Each folding arm of a large drone ends in a round metal root, held to the frame between a fixed half-seat and this removable half. The arm has to come off for repair with one key.

Datum: the root's axis, at the middle of the seat.
- Root: 40 mm diameter, plain over 47 mm of length.
- Fixed half: four M5 threads, 26 mm to each side and 13 mm each way along the axis. Its face lies 0.5 mm short of the axis on four arms and 2 mm short on two; the same part must suit both.
- Worst load, on the four: 245 N at the rotor, 918 mm out, which is 225 N m at the seat. Each half takes it at one end.
- Room: 35 mm from the axis, screw heads included.
- Outdoors, with spray.
- 1,800 a year.

The part is the same all along the root, so I saw it from an extrusion in 6061-T6, drill four 5.5 mm clearance holes and anodise it. It is 46 mm long, nearly all of the plain length, because length is what resists the arm's moment.

The pressure centres lie about two thirds of that length apart, 31 mm, so the cap takes 225 / 0.031 = 7.3 kN at one end. That is just outside one pair of screws, so each M5 of the pair carries about 7.3 x 28.5 / 26 / 2 = 4.0 kN, about half the proof load of class 8.8.

The crown over the root is 3 mm thick. As a plain band over half the length it sees 3.7 kN / (3 x 23 mm²) = 53 MPa. The sides are deep blocks, 66 mm across in all, so the screws don't bend them. The faces stop 0.5 mm short of the axis, so the screws always close on the root, with either fixed half. Height is 23 mm, or 28 mm with the heads.

The part in build123d (millimetres):

```python
"""Root cap."""

import math
from types import SimpleNamespace
from build123d import *

Y = Vector(0, 1, 0)
Z = Vector(0, 0, 1)
SIDES = (1, -1)
CLEAR = {3: 3.4, 4: 4.5, 5: 5.5, 6: 6.6}
STUB_D = 40
ROOT_CLAMP = SimpleNamespace(d=STUB_D, width=66, height=23, length=46, screw=5, across=26, along=(-13, 13))
CLAMP_GAP = 0.5


def sin(degrees):
    return math.sin(math.radians(degrees))


def tan(degrees):
    return math.tan(math.radians(degrees))


def at(origin, up=Z, x=None):
    """A place whose z axis is up."""
    return Location(Plane(origin, x_dir=x, z_dir=up))


def figure(corners, plane=Plane.XY):
    """A flat face through corners (u, v) or (u, v, radius), facing along the plane's normal."""
    if sum(a[0] * b[1] - b[0] * a[1] for a, b in zip(corners, corners[1:] + corners[:1])) < 0:
        corners = corners[::-1]
    spots, ends = [Vector(c[0], c[1]) for c in corners], []
    for k, p in enumerate(spots):
        radius = corners[k][2] if len(corners[k]) > 2 else 0
        back, on = (spots[k - 1] - p).normalized(), (spots[(k + 1) % len(spots)] - p).normalized()
        half = back.get_angle(on) / 2
        middle = p + (back + on).normalized() * (radius / sin(half) - radius) if radius else None
        ends.append((p + back * (radius / tan(half)), middle, p + on * (radius / tan(half))))
    edges = []
    for (start, middle, end), following in zip(ends, ends[1:] + ends[:1]):
        if middle is not None:
            edges.append(Edge.make_three_point_arc(start, middle, end))
        if (following[0] - end).length > 1e-6:
            edges.append(Edge.make_line(end, following[0]))
    return plane.location * Face(Wire(edges))


def across(half):
    """An outline that is symmetric about u = 0, from its one half."""
    return half + [(-c[0], *c[1:]) for c in half[::-1] if c[0]]


def peg(spots, along, d, length, mode=Mode.ADD, taper=0):
    base = (Align.CENTER, Align.CENTER, Align.MIN)
    with Locations(*[at(s, along) for s in spots]):
        if taper:
            Cone(d / 2, d / 2 - length * tan(taper), length, align=base, mode=mode)
        else:
            Cylinder(d / 2, length, align=base, mode=mode)


def drill(spots, along, d, depth, taper=0):
    peg(spots, along, d, depth, Mode.SUBTRACT, taper)


def clamp_section(c):
    with BuildSketch() as section:
        add(figure(across([(c.width / 2, CLAMP_GAP), (c.width / 2, c.height - 1), (c.width / 2 - 1, c.height)])))
        Circle(c.d / 2, mode=Mode.SUBTRACT)
    return section.sketch


c = ROOT_CLAMP
hole = CLEAR[ROOT_CLAMP.screw]

with BuildPart() as half:
    extrude(clamp_section(c), c.length / 2, both=True)
    drill([(s * c.across, 0, z) for s in SIDES for z in c.along], Y, hole, c.height)

result = half.part
```
